We need the running surface for a driven wheel of an indoor transport platform, 400 a year. It goes permanently onto an iron core 50 mm long. Measured from the core's inner end, the core is 129 mm across from 0 to 7 mm and from 43 to 50 mm, and 144 mm between, with 2 mm bevels on that crest.

The axle runs 80 mm above the floor. When parked, the vehicle's underside is 84 mm above the axle. At least 5 mm is free beyond each end of the core.

The wheel carries 4.9 kN at 2.5 km/h and up to 61 N m. It often turns on the spot, and on uneven concrete its axle can tilt by 3°. Expect oil, water and brake dust.

A tyre that carries half a tonne and scrubs on the spot must be hard and resist tearing. Polyurethane of 92 Shore A suits that, and stands oil better than natural rubber. It is injected round the blasted and primed core in a mould that parts at the crown.

The tread is 160 mm across and as wide as the core. It is 8 mm thick over the crest's middle and about 14 mm beside the crest. The crest locks it sideways. In the turning direction the bond is hardly loaded: 61 N m at a radius of 72 mm is 850 N, or 0.06 MPa on the crest's flat.

The surface is crowned by 2.5 mm, an arc of 126 mm radius. With the axle tilted by 3° the contact moves only 6.6 mm from the middle, so the edge does not take the load. The shoulders are rounded to 3.5 mm.

The part in CadQuery (millimetres):

```python
"""Tread. Polyurethane of 92 Shore A, moulded on the blasted and primed core."""

import math
import cadquery as cq

WHEEL_D = 160
WHEEL_W = 50
CROWN, SHOULDER_R, CORE_D = 2.5, 3.5, 129
CREST_D, CREST_FROM, CREST_BEVEL = 144, 7, 2  # the tread is keyed round this crest of the core


def chamfered(*points):
    """A profile of (diameter, z); a third figure breaks that corner."""
    out = []
    for k, (d, z, *size) in enumerate(points):
        for other in (points[k - 1], points[(k + 1) % len(points)]) if size else ():
            share = size[0] / math.hypot((other[0] - d) / 2, other[1] - z)
            out.append((d + (other[0] - d) * share, z + (other[1] - z) * share))
        if not size:
            out.append((d, z))
    return out


RIM_PROFILE = chamfered((CORE_D, 0), (CORE_D, CREST_FROM), (CREST_D, CREST_FROM, CREST_BEVEL), (CREST_D, WHEEL_W - CREST_FROM, CREST_BEVEL),
                        (CORE_D, WHEEL_W - CREST_FROM), (CORE_D, WHEEL_W))

edge_r = WHEEL_D / 2 - CROWN
outline = (
    cq.Workplane("XY")
    .polyline([(edge_r, 0), *[(d / 2, z) for d, z in RIM_PROFILE], (edge_r, WHEEL_W)])
    .threePointArc((WHEEL_D / 2, WHEEL_W / 2), (edge_r, 0))
    .close()
)
section = cq.Sketch().face(outline.val()).vertices(">X").fillet(SHOULDER_R).reset()
tread = cq.Workplane("XZ").placeSketch(section).revolve(360, (0, 0, 0), (0, 1, 0))

result = tread
```
